- Job: close the underside of a 35 kg tracked mower. It comes off for service.
- Datum: floor z = 0, middle plane x = 0, front idler axis y = 0, with y rearward.
- Frame: two rails with undersides at z = 42, between 136 and 155 mm from the middle. M5 threads at x = ±142, y = 58, 120, 210 and 305.
- Ends: a contact carrier stops at y = -10; a rear hatch begins at y = 322.5.
- Above: a 4 kg battery, 160 wide and 226 long, centred at y = 209. It slides in from the rear and rests on this part.
- Below: stay at least 30 mm above the floor. The mower may slide over stones, fore and aft.
- Wet grass and hosing.
- 10,000 a year.

The part is a floor for the battery and a skid for the mower. Mild steel sheet, DC01, 3 mm thick, does for both at about 2.5 kg; 1.2 mm would do for the floor at about 1 kg but is too thin for the skid. At 10,000 a year a blanking and pressing tool is justified.

The battery's 39 N spans 284 mm between the screw rows. On a strip as wide as the pack is long, 226 mm, and spread over the pack's width of 160 mm, that gives at most about 6 MPa and 0.15 mm of sag; 1.2 mm sheet would have 37 MPa and 2.4 mm.

A stone under the middle can take the mower's whole weight, 343 N. On the same strip that gives about 72 MPa, and DC01 may yield at 140 MPa. A 1.2 mm sheet would reach about 450 MPa, bend for good and press on the battery. The 3 mm sheet springs up at most about 1.5 mm, and back: the battery rises 0.5 mm to the ribs above it, and the floor of its case gives the rest, short of the cells, which lie 1.8 mm above that floor.

The plate's underside lies at z = 39. The contact carrier's designer is asked to bring its underside down 1.8 mm, from z = 40.8, to the same height, and the rear hatch's designer to bring its lower edge down 1 to 3 mm, or the plate's front and rear edges catch on stones.

Seven beads, 22 mm wide and 2.5 mm deep, are pressed downward. They run fore and aft, so they slide along a stone instead of catching on it, and the battery slides in on the flats between them. They stiffen the sheet lengthwise only. Their undersides stand 36.5 mm above the floor.

Each bead has a 6 mm drain hole through its floor near either end, at y = 25 and 292. Without them it would hold about 12 ml of water under the battery.

The plate ends flush with the rails' outer faces and leaves 0.5 mm to carrier and hatch. Eight 5.5 mm holes take M5 screws. The rim is coined 0.3 mm, which takes off the sharp edge before powder coating.

The part in FreeCAD (millimetres):

```python
"""Belly plate."""

import math

import FreeCAD as App
import Part
from FreeCAD import Vector

SIDES = (1, -1)  # left, right
FRAME_X = 155
BELLY_Z = 42
BELLY_HOLES = (58, 120, 210, 305)
FLANGE_HOLE_X = 142
BELLY_SHEET, BELLY_Y, BEADS, BEAD_PITCH, BEAD_WIDTH, BEAD_DEPTH = 3, (-9.5, 322), 7, 38, 22, 2.5


def block(u0, u1, v0, v1, z, height, radius):
    """A box with rounded upright edges."""
    box = Part.makeBox(u1 - u0, v1 - v0, height, Vector(u0, v0, z))
    upright = [e for e in box.Edges if abs(e.Vertexes[0].Z - e.Vertexes[-1].Z) > height / 2]
    return box.makeFillet(radius, upright)


def bead(x, y0, y1, z, radius):
    """A slot with sloping walls, from z down to the bottom of the bead."""
    bottom = z - BEAD_DEPTH
    low_r = radius - BEAD_DEPTH * math.tan(math.radians(60))
    section = Part.makePolygon([
        Vector(x - low_r, y0, bottom),
        Vector(x + low_r, y0, bottom),
        Vector(x + radius, y0, z),
        Vector(x - radius, y0, z),
        Vector(x - low_r, y0, bottom),
    ])
    middle = Part.Face(section).extrude(Vector(0, y1 - y0, 0))
    up = Vector(0, 0, 1)
    far_end = Part.makeCone(low_r, radius, BEAD_DEPTH, Vector(x, y1, bottom), up, 180)
    near_end = Part.makeCone(low_r, radius, BEAD_DEPTH, Vector(x, y0, bottom), up, 180)
    near_end.rotate(Vector(x, y0, bottom), up, 180)
    return middle.multiFuse([near_end, far_end]).removeSplitter()


BELLY_SCREWS = [(side * FLANGE_HOLE_X, y) for side in SIDES for y in BELLY_HOLES]
BEAD_DRAINS = [((k - (BEADS - 1) / 2) * BEAD_PITCH, y) for k in range(BEADS) for y in (25, 292)]


def belly_form(z, margin=0):
    """All that lies above one face of the belly plate, with its pressed beads."""
    grow = (BELLY_Z - z) * math.tan(math.radians(15))
    beads = [
        bead((k - (BEADS - 1) / 2) * BEAD_PITCH, BELLY_Y[0] + 34, BELLY_Y[1] - 30, z, BEAD_WIDTH / 2 + grow)
        for k in range(BEADS)
    ]
    form = block(-FRAME_X - margin, FRAME_X + margin, BELLY_Y[0] - margin, BELLY_Y[1] + margin, z, 30, 4)
    form = form.multiFuse(beads).removeSplitter()
    bends = [
        e for e in form.Edges
        if abs(e.CenterOfMass.x) < FLANGE_HOLE_X - 8
        and BELLY_Y[0] + 10 < e.CenterOfMass.y < BELLY_Y[1] - 10
        and abs(e.Vertexes[0].Z - e.Vertexes[-1].Z) < 0.01
    ]
    return form.makeFillet(3, bends)


def drills(diameter, centres):
    """Cylinders that pass through the sheet and its beads."""
    bottom = BELLY_Z - BELLY_SHEET - BEAD_DEPTH - 1
    return [Part.makeCylinder(diameter / 2, BELLY_Z + 1 - bottom, Vector(x, y, bottom)) for x, y in centres]


part = belly_form(BELLY_Z - BELLY_SHEET).cut(belly_form(BELLY_Z, 10))

sheet_faces = sorted(part.Faces, key=lambda face: face.Area)[-2:]
part = part.makeChamfer(0.3, [e for face in sheet_faces for e in face.OuterWire.Edges])  # coined as the rim is trimmed

part = part.cut(drills(5.5, BELLY_SCREWS))
part = part.cut(drills(6, BEAD_DRAINS))  # let water out of the beads

result = part
Part.show(result)
```
